Connects one end of an AAA cell to a wire in a toy car's plastic cell tray. The same part serves at a plus pole, touched by the nub, and at a minus pole, where a 4 mm coil spring is soldered on. Heights in mm from the slot's floor.
- Slot: 6.3 wide, 0.3 deep and 8.4 high, open at the top. The tray's wall, 1.1 thick and equally high, stands behind it; lips in front leave a 4.4 gap.
- Cell's centre: 5.45 up. The cell is pushed in from above, and its nub must not catch on the part.
- The part is fitted from above and must stay when a cell is pulled out.
- Spring force: 3.1 N. Current: 0.25 A, 0.65 A at stall.
- A stranded wire or a 0.5 fuse leg is soldered on, outside the cell's space.
- A switch hangs 15 above the slot's floor.
- 40,000 a year; dry rooms.

Solder, spring and current all suit 0.3 mm brass strip, nickel-plated. It is blanked and bent in one pass on a multi-slide press.

The foot is 6.4 mm wide, 0.1 mm more than the slot, so it grips. A 0.4 mm step in each edge, 3 mm up, forms a barb that bites when the plate is pulled upward. Chamfered lower corners start it in the slot.

Above 8.4 mm the strip narrows to a 3 mm tag. At 8.8 mm, just clear of the wall's top, it leans back by 45° over the wall. That one bend does two jobs: it leads the nub down onto the plate, and it carries the solder joint away from the cell. The tag's straight part is 4.5 mm long, so its tip stays about 2 mm below the switch. A 0.9 mm eye takes the wire; the fuse leg can lie against the tag's underside.

CAD program (CadQuery, mm):

```python
"""Cell contact. The lead-in is also its solder tag."""

import math
import cadquery as cq

PLY = 3
TRACK_Z, TRACK_HEIGHT = 24, 3.4
LID_Z = TRACK_Z + (TRACK_HEIGHT - PLY) / 2
HOLDER_WIDTH = 23.6
HOLDER_WALL = 1.1
HOLDER_FLOOR = 1.2
HOLDER_FRONT = 4.3
BAY_FRONT = HOLDER_FRONT - HOLDER_WALL
PLATE = 0.3
PLATE_BEND_R = 0.6
PLATE_WIDTH = 6.4
PLATE_LEAD = 0.5
PLATE_SHOULDER = 8.4
PLATE_STAND = 8.8
BARB_Z, BARB_DEPTH, BARB_RAMP = 3, 0.4, 1.6
TAG_LEAN, TAG_LENGTH, TAG_WIDTH, TAG_HOLE = 45, 4.5, 3, 0.9


def on_tag(out):
    """x and z of the eye in the tag, out from the middle of the strip toward its underside. Both are the car's: there the slot's floor is at z = HOLDER_FLOOR, the plate's back at x = BAY_FRONT, and the tag leans toward +x."""
    lean, radius, along = math.radians(TAG_LEAN), PLATE_BEND_R + PLATE / 2 - out, TAG_LENGTH - TAG_WIDTH / 2
    return (BAY_FRONT + PLATE_BEND_R - radius * math.cos(lean) + along * math.sin(lean), HOLDER_FLOOR + PLATE_STAND + radius * math.sin(lean) + along * math.cos(lean))


def plate_foot(y):
    """The outline (z, y) of a plate's foot about y, from left to right; each edge has a lead-in, and a barb that bites into its slot."""
    half = PLATE_WIDTH / 2
    edge = [(BARB_Z + BARB_RAMP, half), (BARB_Z, half - BARB_DEPTH), (BARB_Z, half), (PLATE_LEAD, half), (0, half - PLATE_LEAD)]
    return [(z, y + out) for z, out in edge] + [(z, y - out) for z, out in reversed(edge)]


def contact_outline(length):
    side = [(PLATE_SHOULDER, PLATE_WIDTH / 2), (PLATE_SHOULDER, TAG_WIDTH / 2), (length, TAG_WIDTH / 2)]
    return [*plate_foot(0), *((z, -y) for z, y in side), *reversed(side)]


def contact_strip(outline):
    """A plate that stands on z = 0 with its back at x = 0 and the cell toward +x; its top leans back, as a lead-in for the cell's nub."""
    lean, outer = math.radians(TAG_LEAN), PLATE_BEND_R + PLATE
    strip = (
        cq.Workplane("XZ")
        .hLine(PLATE)
        .vLine(PLATE_STAND)
        .tangentArcPoint((outer * (math.cos(lean) - 1), outer * math.sin(lean)))
        .polarLine(TAG_LENGTH, 90 + TAG_LEAN)
        .polarLine(PLATE, 180 + TAG_LEAN)
        .polarLine(TAG_LENGTH, TAG_LEAN - 90)
        .tangentArcPoint((0, PLATE_STAND), relative=False)
        .close()
        .extrude(HOLDER_WIDTH / 2, both=True)
    )
    face = (
        cq.Workplane("YZ")
        .polyline([(y, z) for z, y in outline(LID_Z)])
        .close()
        .extrude(TAG_LENGTH, both=True)
    )
    return strip.intersect(face)


eye_x, eye_z = on_tag(0)
lean = math.radians(TAG_LEAN)
eye = (
    cq.Workplane(
        cq.Plane(
            origin=(BAY_FRONT - eye_x, 0, eye_z - HOLDER_FLOOR),
            xDir=(0, 1, 0),
            normal=(math.cos(lean), 0, math.sin(lean)),
        )
    )
    .circle(TAG_HOLE / 2)
    .extrude(PLATE, both=True)
)

result = contact_strip(contact_outline).cut(eye)
```
